- End link of a prosthetic finger. Datum: its hinge axis, x forward; left and right are as seen from the front.
- Hinge: a hub 9.4 mm wide, radius 5 mm, on a 3 × 16 mm dowel, knurled to 3.1 mm at its left end, that this piece must hold. It turns 60°. The inner link's stop faces arrive at 123° (straight) and 280° (closed), counted upward from forward.
- A 0.8 mm cord comes from under the hub at 5.4 mm radius, 1.5 mm right of centre, with up to 74 N. It ends in a screw tensioner, set from outside: head room 5.8 mm wide and 8.9 mm deep, then a 4 × 4 mm insert, 16 mm in all.
- A 4 × 1 mm elastic band comes over the hub, 3.9 mm left of centre, and ends in a 2.8 mm bead.
- Grip: up to 38 N on a 13 × 11 × 2 mm pad, centred 10.5 mm ahead. A ring 12.5 mm behind hangs 12.6 mm below the datum; the pad should meet handles first.
- Reach: 25 mm at most. Ten a year; sweat, 60 °C.

The tensioner takes most of the room, so I place it first. It lies in the nose at 25°, in line in side view with the cord as it leaves the hub, so a key reaches it from the front. It sits 2.3 mm right of centre, which leaves the left half for the band's track and the pocket of its bead.

The fork is 10 mm inside, 0.3 mm clear of the hub each side. At 17 mm overall the cheeks are 3.5 mm thick where they grip the dowel. Shoulders above and below the eyes meet the inner link's stop faces.

The underside is deep, 8.5 mm below the hinge, and the pad brings it to 10.5 mm. A thinner tip would let the ring behind it touch a handle sooner.

PETG stands 60 °C better than PLA, and ten pieces pay for no mould. It prints on the pad's flat face with the fork upright. The dowel's seat is then reamed to 3.0 mm and the insert's seat drilled.

The model, in CadQuery:

```python
"""Fingertip. Forked tip with a groove down its back and a track for the band on its left half."""

import math
import cadquery as cq

TIP_LENGTH = 22
WIDTH = 17
TIP_RANGE = 60
TIP_TILT = 5  # the fingertip is cocked up by this angle when the finger is straight
SIDE_GAP, RIM_GAP, SLIDE_GAP, PUSH_GAP = 0.3, 0.4, 0.25, 0.1  # on each side
LEAD_IN = 0.4
DRILL_POINT = 118
DOWEL_D = 3
BORE_LEAD_IN = 0.3
EYE_R = 5  # the fork between its stop shoulders, and the hub of the middle segment, which is the inner link
SEAT_R = EYE_R + RIM_GAP
TIP_SLOT = 3
TIP_FORK = 10
FRONT_LIP, FRONT_HEEL = 128, 225  # angles of the middle segment's stop faces about the hinge, with both links in line
CORD_D = 0.8
LANE = 1.6
DRUM_R = EYE_R
CORD_R = DRUM_R + CORD_D / 2  # of the cord's centreline round the hub
TIP_CORD_Y, TIP_TENSIONER_Y = 1.5, 2.3
CORD_RISE, TIP_CORD_RISE = 50, 25  # slopes of the underside of the cord way's mouth, and of the cord as it leaves the hub
BAND_WIDTH, BAND_THICK, BAND_Y = 4, 1, -3.9
BAND_BEAD_D = 2.8
BAND_BEAD_Z = (-2.2, -2.7)  # in the middle segment and in the fingertip
SHANK_LENGTH = 6.5
BARREL_LENGTH = 5
FLANGE_THICK = 1.5
INSERT_D = 4
INSERT_LENGTH = 4
SHANK_ROOM_D = 3.4  # leaves a shoulder, on which the insert stops and bears the cord's pull
TAKE_UP, TENSIONER_SINK, TENSIONER_ROOM_D = 2, 1, 5.8
SEAT_CONE = 0.6  # from the spring's seat down to the insert, so that the step prints without support
TENSIONER_LENGTH, SPRING_FITTED = SHANK_LENGTH + BARREL_LENGTH + FLANGE_THICK, BARREL_LENGTH + TAKE_UP - SEAT_CONE
TENSIONER_DEPTH, SEAT_DEPTH = TENSIONER_SINK + TENSIONER_LENGTH, TENSIONER_SINK + FLANGE_THICK + SPRING_FITTED  # below the mouth
INSERT_DEPTH, FLOOR_DEPTH = SEAT_DEPTH + SEAT_CONE, TENSIONER_DEPTH + TAKE_UP
TIP_TOP, TIP_END_WIDTH = 8, 15.5
TIP_BOTTOM = -8.5  # a full pulp, so that the pad reaches a handle at the finger's root before the ring does
TIP_BROW = 30  # slope from the stop shoulder up to the crown
TIP_CROWN_R, TIP_NOSE_R, TIP_PULP_R, TIP_EDGE = 5, 7, 5, 2
TIP_GROOVE_DEPTH, TIP_GROOVE_X = 2, 3
TIP_LIP, TIP_LIP_R = 3.5, 1  # from the drum to the rounded mouth of the cord's way
BAND_SINK, BAND_CLIMB = 0.7, 27  # depth of the band's track, and its slope from the eye to the crown
BAND_TURN_X, BAND_TURN_R, BAND_SLOT_Z = 19, 5, 2  # where the band turns down through the nose
FAR = 40
AXIS = (0, 0)


def polar(r, angle, at=AXIS):
    return at[0] + r * math.cos(math.radians(angle)), at[1] + r * math.sin(math.radians(angle))


def run_to(point, slope, x=None, z=None):
    """Where a line from the point, at that slope, reaches x or z."""
    rate = math.tan(math.radians(slope))
    return (x, point[1] + (x - point[0]) * rate) if z is None else (point[0] + (z - point[1]) / rate, z)


def over(r, slope, at=AXIS):
    """Where a cord at that slope touches such a drum."""
    return polar(r, slope + 90, at)


def cone_depth(d):
    return d / 2 / math.tan(math.radians(DRILL_POINT / 2))


TIP_CORD_LEAVES = over(-CORD_R, TIP_CORD_RISE)
TIP_NOSE = (TIP_LENGTH - TIP_NOSE_R, TIP_TOP - TIP_NOSE_R)
TIP_REACH = math.dist(TIP_CORD_LEAVES, TIP_NOSE) + TIP_NOSE_R
TIP_MOUTH = polar(TIP_REACH, TIP_CORD_RISE, TIP_CORD_LEAVES)
BAND_Z = TIP_TOP - BAND_SINK + BAND_THICK / 2
BAND_FRONT_BEAD = (BAND_TURN_X, BAND_BEAD_Z[1])


def side(y=0):
    """Plane of a side view at y; its normal points to -Y."""
    return cq.Workplane("XZ", origin=(0, y, 0))


def slab(y, thick, *corners):
    """A polygon in side view, extruded from y toward -Y."""
    return side(y).polyline(list(corners)).close().extrude(thick)


def round_off(body, corner, radius):
    nearest = cq.selectors.NearestToPointSelector((corner[0], 0, corner[1]))
    return body.edges("|Y").edges(nearest).fillet(radius)


def sector(r, start, end):
    """Everything outside a round eye, between two angles."""
    middle = (start + end) / 2
    return (
        side(WIDTH)
        .moveTo(*polar(r, start))
        .threePointArc(polar(r, middle), polar(r, end))
        .lineTo(*polar(FAR / 2, end))
        .threePointArc(polar(FAR / 2, middle), polar(FAR / 2, start))
        .close()
        .extrude(2 * WIDTH)
    )


def tensioner_hole(mouth, y, slope):
    """Room for the head and its spring, which sits on the step; below that the insert's seat, its shoulder and room for the shank."""
    way = polar(1, slope)
    plane = cq.Plane(origin=(mouth[0], y, mouth[1]), xDir=(0, 1, 0), normal=(way[1], 0, -way[0]))
    shoulder = INSERT_DEPTH + INSERT_LENGTH
    return (
        cq.Workplane(plane)
        .polyline([
            (0, 1),
            (TENSIONER_ROOM_D / 2, 1),
            (TENSIONER_ROOM_D / 2, -SEAT_DEPTH),
            (INSERT_D / 2 + SEAT_CONE, -SEAT_DEPTH),
            (INSERT_D / 2, -INSERT_DEPTH),
            (INSERT_D / 2, -shoulder + cone_depth(INSERT_D - SHANK_ROOM_D)),
            (SHANK_ROOM_D / 2, -shoulder),
            (SHANK_ROOM_D / 2, -FLOOR_DEPTH),
            (0, -FLOOR_DEPTH),
        ])
        .close()
        .revolve(360, (0, 0), (0, 1))
    )


def bead_pocket(centre, y, thick):
    """Room for one of the band's beads, open toward the palm and the front."""
    r = BAND_BEAD_D / 2 + PUSH_GAP
    return (
        side(y)
        .moveTo(centre[0] - r, -FAR)
        .lineTo(centre[0] - r, centre[1])
        .threePointArc((centre[0], centre[1] + r), (centre[0] + r, centre[1]))
        .lineTo(FAR, centre[1])
        .lineTo(FAR, -FAR)
        .close()
        .extrude(thick)
    )


def hinge_bore(d, width):
    """A cross bore with a lead-in at both mouths."""
    r, end = d / 2, width / 2
    wide, out, inner = r + 2 * BORE_LEAD_IN, end + BORE_LEAD_IN, end - BORE_LEAD_IN
    return (
        cq.Workplane("XY")
        .polyline([(0, -out), (wide, -out), (r, -inner), (r, inner), (wide, out), (0, out)])
        .close()
        .revolve(360, (0, 0), (0, 1))
    )


def fork_lead_in(slot, start, end, r=EYE_R):
    """Bevels both edges of a slot in a round eye, between two angles."""
    way = polar(1, start)
    return (
        cq.Workplane(cq.Plane(origin=(0, 0, 0), xDir=(way[0], 0, way[1]), normal=(-way[1], 0, way[0])))
        .polyline([
            (r - LEAD_IN, -slot / 2),
            (r + LEAD_IN, -slot / 2 - 2 * LEAD_IN),
            (r + LEAD_IN, slot / 2 + 2 * LEAD_IN),
            (r - LEAD_IN, slot / 2),
        ])
        .close()
        .revolve(end - start, (0, 0), (0, -1))
    )


def barrel(rear, widest, front, end_width):
    """A link whose flanks are arcs in plan: WIDTH at widest, end_width at the farther end."""
    reach, fall = max(widest - rear, front - widest), (WIDTH - end_width) / 2
    r = (reach ** 2 + fall ** 2) / (2 * fall)
    x0, x1 = rear - 1, front + 1
    y0, y1 = (WIDTH / 2 - r + math.sqrt(r ** 2 - (x - widest) ** 2) for x in (x0, x1))
    return (
        cq.Workplane("XY", origin=(0, 0, -FAR))
        .moveTo(x0, -y0)
        .threePointArc((widest, -WIDTH / 2), (x1, -y1))
        .lineTo(x1, y1)
        .threePointArc((widest, WIDTH / 2), (x0, y0))
        .close()
        .extrude(2 * FAR)
    )


straight, closed = FRONT_LIP - TIP_TILT, FRONT_HEEL - TIP_TILT + TIP_RANGE
rear, crown = -EYE_R - TIP_EDGE, (0, TIP_TOP)
tip = slab(
    WIDTH, 2 * WIDTH,
    (rear, TIP_BOTTOM), (TIP_LENGTH, TIP_BOTTOM), (TIP_LENGTH, TIP_TOP), crown, run_to(crown, TIP_BROW, x=rear),
)
tip = round_off(tip, crown, TIP_CROWN_R)
tip = round_off(tip, (TIP_LENGTH, TIP_TOP), TIP_NOSE_R)
tip = round_off(tip, (TIP_LENGTH, TIP_BOTTOM), TIP_PULP_R)
tip = tip.intersect(barrel(rear, 0, TIP_LENGTH, TIP_END_WIDTH))
tip = tip.edges("not(|Y or <X)").fillet(TIP_EDGE)

# The middle segment swings between the two stop shoulders
tip = tip.cut(sector(EYE_R, straight, closed))

# Groove down the back, and room under the crown for the middle segment's hub, open where the band comes off it
floor = TIP_TOP - TIP_GROOVE_DEPTH
tip = tip.cut(slab(TIP_SLOT / 2, TIP_SLOT, (-FAR, floor), (FAR, floor), (FAR, FAR), (-FAR, FAR)))
hub_room = (
    side(TIP_FORK / 2)
    .moveTo(-FAR, 0)
    .lineTo(-SEAT_R, 0)
    .threePointArc(polar(SEAT_R, 45), (TIP_GROOVE_X, -math.sqrt(SEAT_R ** 2 - TIP_GROOVE_X ** 2)))
    .lineTo(TIP_GROOVE_X, -FAR)
    .lineTo(-FAR, -FAR)
    .close()
    .extrude(TIP_FORK)
)
tip = tip.cut(hub_room)
tip = tip.cut(
    slab(TIP_SLOT / 2, (TIP_SLOT + TIP_FORK) / 2, (-FAR, 0), (TIP_GROOVE_X, 0), (TIP_GROOVE_X, FAR), (-FAR, FAR))
)
tip = tip.cut(fork_lead_in(TIP_FORK, straight, closed))
tip = tip.cut(hinge_bore(DOWEL_D, WIDTH))

# The tip cord's way, and its tensioner in the nose
lower, upper = over(-CORD_R - CORD_D / 2 - PUSH_GAP, TIP_CORD_RISE), over(LANE - CORD_R - CORD_D / 2 - PUSH_GAP, TIP_CORD_RISE)
lip, reach = polar(TIP_LIP, TIP_CORD_RISE, lower), TIP_REACH - TENSIONER_DEPTH
way = slab(
    TIP_TENSIONER_Y + LANE / 2, TIP_TENSIONER_Y - TIP_CORD_Y + LANE,
    upper, polar(reach, TIP_CORD_RISE, upper), polar(reach, TIP_CORD_RISE, lower), lip, run_to(lip, CORD_RISE, x=upper[0]),
)
tip = tip.cut(round_off(way, lip, TIP_LIP_R))
tip = tip.cut(tensioner_hole(TIP_MOUTH, TIP_TENSIONER_Y, TIP_CORD_RISE))

# Track of the band, its slot through the nose and the pocket of its bead
foot, floor, wall = over(EYE_R, BAND_CLIMB), BAND_Z - BAND_THICK / 2, BAND_TURN_X - BAND_THICK / 2
crest, outer = run_to(foot, BAND_CLIMB, z=floor), wall + BAND_THICK + 2 * SIDE_GAP
track_width = BAND_WIDTH / 2 + SLIDE_GAP - BAND_Y - TIP_SLOT / 2
track = slab(
    -TIP_SLOT / 2, track_width,
    foot, crest, (wall, floor), (wall, BAND_FRONT_BEAD[1]), (outer, BAND_FRONT_BEAD[1]), (outer, BAND_SLOT_Z),
    (FAR, BAND_SLOT_Z), (FAR, FAR), (-FAR, FAR), (-FAR, foot[1]),
)
track = round_off(track, crest, BAND_TURN_R - BAND_THICK / 2)
track = round_off(track, (wall, floor), BAND_TURN_R - BAND_THICK / 2)
track = track.union(bead_pocket(BAND_FRONT_BEAD, -TIP_SLOT / 2, track_width))
tip = tip.cut(track)

result = tip
```
